This shaft tilts a 5 kg housing through two arms, driven by a worm wheel. Positions are from the body's middle, right positive, in mm.

- Bearings 20 × 42 × 12 at ±65 to ±77; seal sleeves, 20 bore, at ±77 to ±89.
- Wheel with flag: bore 25, from 34.5 to 56; key 6 × 6 × 20 engages both.
- Spacer from wheel to right bearing: bore 20.1, its spigot reaching back to 53.5.
- Arm hubs: bore 20, ±89 to ±105; keys 6 × 6 × 14, in line with the wheel's.
- M20 × 1 nuts outside the arms, 9.6 wide. Room ends at ±121.
- A 3 mm lead enters through an 8 mm bush near -36 and leaves at the left end.
- The shaft goes in from the left through a 37 bore.
- Peak torque 11 N m; outdoors.
- 2,000 a year.

Outdoors, damp can reach the ends, so I use stainless steel, in the free-cutting 303 grade because nearly all the work is turning. The bearing seats are ground.

The shaft is 234 mm long. It is 25 mm across in the middle and 20 mm at both ends. The left bearing meets the shoulder at -65. The wheel is clamped against a collar 30 mm across, which passes the 37 mm bore. On the right the step down to 20 mm lies at 53, half a millimetre short of the spacer, so the nut clamps the wheel and not the step.

A 9 mm bore from the left carries the lead to an 8 mm cross hole at -36. The right side stays solid. Under the left keyseat 2 mm of wall remains. If one arm took all 11 N m, the bored 20 mm section would see about 7 MPa; the keyseat raises that locally, still far below yield. The three keyseats share one direction.

The part in CadQuery (millimetres):

```python
"""Tilt shaft. The shaft runs along z; its keys look toward +x."""

import math
import cadquery as cq

TILT_BEARING, TILT_BEARING_X = (20, 42, 12), 65  # 6004
SHAFT_END, SHAFT_BORE, SHAFT_EXIT_X, SHAFT_CENTRE, COLLAR_D, COLLAR_W = 117, 9, -36, 3, 30, 5
KEY_W = 6
KEY_L = 14
WHEEL_KEY_L = 20
KEY_SHAFT = 3.5
WHEEL_BORE = 25
WHEEL_FACE = 12
WHEEL_L = 20.5
WHEEL_MID = WHEEL_L - WHEEL_FACE / 2
FLAG_T = 1
TILT_WHEEL_X = 50
TILT_FLAG_X = TILT_WHEEL_X - WHEEL_MID - FLAG_T
ARM_X = 105
ARM_HUB_L = 16


def tan(degrees):
    return math.tan(math.radians(degrees))


def turned(profile):
    """A solid of revolution about z, from its corners (radius, z)."""
    return cq.Workplane("XZ").polyline(profile).close().revolve(360, (0, 0, 0), (0, 1, 0))


WHEEL_KEY_AT = WHEEL_KEY_L / 2 - KEY_W / 2  # from the flag to the key's middle: its flanks pass through the flag and clock it
TILT_SPIGOT = 2.5
TILT_KEYS = [(TILT_FLAG_X + WHEEL_KEY_AT, WHEEL_BORE, WHEEL_KEY_L),  # place, the shaft's diameter there, and the key's length
    *[(s * (ARM_X - ARM_HUB_L / 2 - 0.5), TILT_BEARING[0], KEY_L) for s in (1, -1)]]


def keyseat(length, origin):
    """The slot for a key in a shaft, from its floor at origin toward +x; its length runs along z."""
    plane = cq.Plane(origin=origin, xDir=(0, 0, 1), normal=(1, 0, 0))
    return cq.Workplane(plane).slot2D(length, KEY_W).extrude(KEY_W)


def shaft_profile():
    """The tilt shaft's outside, from its left end to its right; both ends are threaded M20 x 1."""
    journal, hub, collar, step = TILT_BEARING[0] / 2, WHEEL_BORE / 2, COLLAR_D / 2, TILT_WHEEL_X + WHEEL_FACE / 2 - TILT_SPIGOT - 0.5
    return [(journal - 0.8, -SHAFT_END), (journal, 0.8 - SHAFT_END), (journal, -TILT_BEARING_X), (hub - 0.3, -TILT_BEARING_X),
        (hub, 0.3 - TILT_BEARING_X), (hub, TILT_FLAG_X - COLLAR_W - 2.5),
            (collar, TILT_FLAG_X - COLLAR_W), (collar, TILT_FLAG_X), (hub, TILT_FLAG_X), (hub, step - 0.5), (hub - 0.5, step), (journal, step),
            (journal, SHAFT_END - 0.8), (journal - 0.8, SHAFT_END)]


floor = SHAFT_EXIT_X + 6
shaft = turned([(0, floor + SHAFT_BORE / 2 * tan(20)), (SHAFT_BORE / 2, floor), (SHAFT_BORE / 2, -SHAFT_END), *shaft_profile(),
    (SHAFT_CENTRE * tan(30), SHAFT_END), (0, SHAFT_END - SHAFT_CENTRE)])
shaft = shaft.cut(
    cq.Workplane("YZ", origin=(0, 0, SHAFT_EXIT_X)).circle(SHAFT_BORE / 2 - 0.5).extrude(WHEEL_BORE))  # the lead enters here
for z, d, length in TILT_KEYS:
    shaft = shaft.cut(keyseat(length, (d / 2 - KEY_SHAFT, 0, z)))

result = shaft
```
